An aluminium runway beam stands on a welded steel frame at seven points a side, and this part forms the seat at each point. Measure across from the runway's centreline. The runway's foot is 150 mm wide and has an M8 screw 65 to each side, which reaches 8.5 below the foot's 1.9 shim. The frame's tube, of 6.35 wall, offers a flat top only from 25 outboard. At four of the seven points a second tube also supports the inboard half; at the other three nothing does. A passing bridge presses down with up to 3.4 kN, 25 outboard of the centreline. Yearly need: 336, for indoor use.

The inboard screw has no tube under it at three of the seven points, and the tube's 6.35 wall is thin for an M8 thread. So the seat is a plate that carries both threads itself: 100 x 150 mm, as wide as the runway's foot, and 9.53 thick, which takes all 8.5 of the screw.

It is laser-cut from S355, drilled, tapped and welded to the frame. Where the inboard half hangs free, the load falls at the edge of its support. Even if it acted 25 further in, it would bend the plate with 3.4 kN x 25 = 85 Nm, or 56 MPa.

The pad isn't machined on top. Welding will leave it slightly out of level, and the shim takes that up.

The part in OpenSCAD (millimetres):

```openscad
// Runway pad.

$fn = 96;

T10 = 9.53;
RUNWAY_PAD = [100, 150];
FOOT_SCREW = 65;

size = RUNWAY_PAD;
thickness = T10;
hole_diameter = 8;
holes = [for (y = [-FOOT_SCREW, FOOT_SCREW]) [0, y]];
radius = 3;
eps = 0.01;

module rounded_rectangle(size, radius) {
    offset(r = radius)
        square([size[0] - 2 * radius, size[1] - 2 * radius], center = true);
}

module pierce(diameter, points = [[0, 0]]) {
    for (p = points)
        translate([p[0], p[1], -eps])
            cylinder(d = diameter, h = thickness + 2 * eps);
}

difference() {
    linear_extrude(height = thickness)
        rounded_rectangle(size, radius);
    pierce(hole_diameter, holes);
}
```
